Each end of a laser tube's glass rod carries a loose mirror, pressed on by a spring. We need the piece between spring and mirror, which also keeps the mirror centred. Lengths are outward from the rod's end face unless stated.

The rod's end is 8 mm across, and so is the mirror, which is 4 mm thick. The spring is 8 mm outside and 6.8 mm inside. It gives 5 N at 9 mm length, with its far end held at 14 mm. The rod's face alone must set the mirror's angle.

The same piece serves both ends. At one, a 0.5 mm beam leaves through it; at the other it is the anode, fed 3.5 mA through the spring. The anode's end lies in a 12.1 mm glass bore; at the other end, another part begins 6 mm back along the rod.

The rod runs at 110 °C in low-pressure helium and neon, which must stay clean. Shipping shocks reach 15 g. Make 2,000 a year.

It has to conduct, stay clean in the gas and guide two 8 mm glass parts on one axis. Stainless 304 turned from bar does this, with the bore cut in one chucking and everything degreased.

- **Bore:** 8.02 mm wide and 9 mm deep. It takes the 4 mm mirror and 5 mm of the rod, so the mirror sits at most 0.02 mm off centre when cold. The mouth is chamfered 0.4 mm to start over the glass. Steel grows more than glass, so the fit loosens when hot and does not squeeze the rod. From 20 to 110 °C the play grows by 8 × 0.000014 × 90 = 0.01 mm, and the mirror then sits at most 0.03 mm off centre.
- **Floor:** 1 mm thick, which puts the spring's seat at 5 mm and gives the spring its 9 mm.
- **Boss:** 6.6 mm across and 2 mm long, to centre the spring from inside.
- **Eye:** 4 mm, well clear of the 0.5 mm beam.
- **Outside:** 10 mm, about 1 mm from the glass at the anode's end.

Cup and mirror weigh about 3.4 g. At 15 g they pull 0.0034 × 147 = 0.5 N, a tenth of the spring's force, so the mirror stays seated.

The model, in CadQuery:

```python
"""Mirror cup. It centres a mirror on the rod's end. The rear one, fed through its spring, is the anode.

z = 0 is the floor's inner face, 4 mm outward from the rod's end face; z runs back toward the rod."""

import cadquery as cq

CUP_D, CUP_BORE, CUP_DEPTH, CUP_FLOOR, CUP_BOSS_D, CUP_BOSS, EYE_D = 10, 8.02, 9, 1, 6.6, 2, 4
CUP_OUTSIDE = [(CUP_BOSS_D, -CUP_FLOOR - CUP_BOSS), (CUP_BOSS_D, -CUP_FLOOR), (CUP_D, -CUP_FLOOR), (CUP_D, CUP_DEPTH)]
CUP_INSIDE = [(EYE_D, -CUP_FLOOR - CUP_BOSS), (EYE_D, 0), (CUP_BORE, 0), (CUP_BORE, CUP_DEPTH - 0.4), (CUP_BORE + 0.8, CUP_DEPTH)]

result = (
    cq.Workplane("XZ")
    .polyline([(d / 2, z) for d, z in CUP_OUTSIDE + CUP_INSIDE[::-1]])
    .close()
    .revolve(360, (0, 0, 0), (0, 1, 0))
)
```
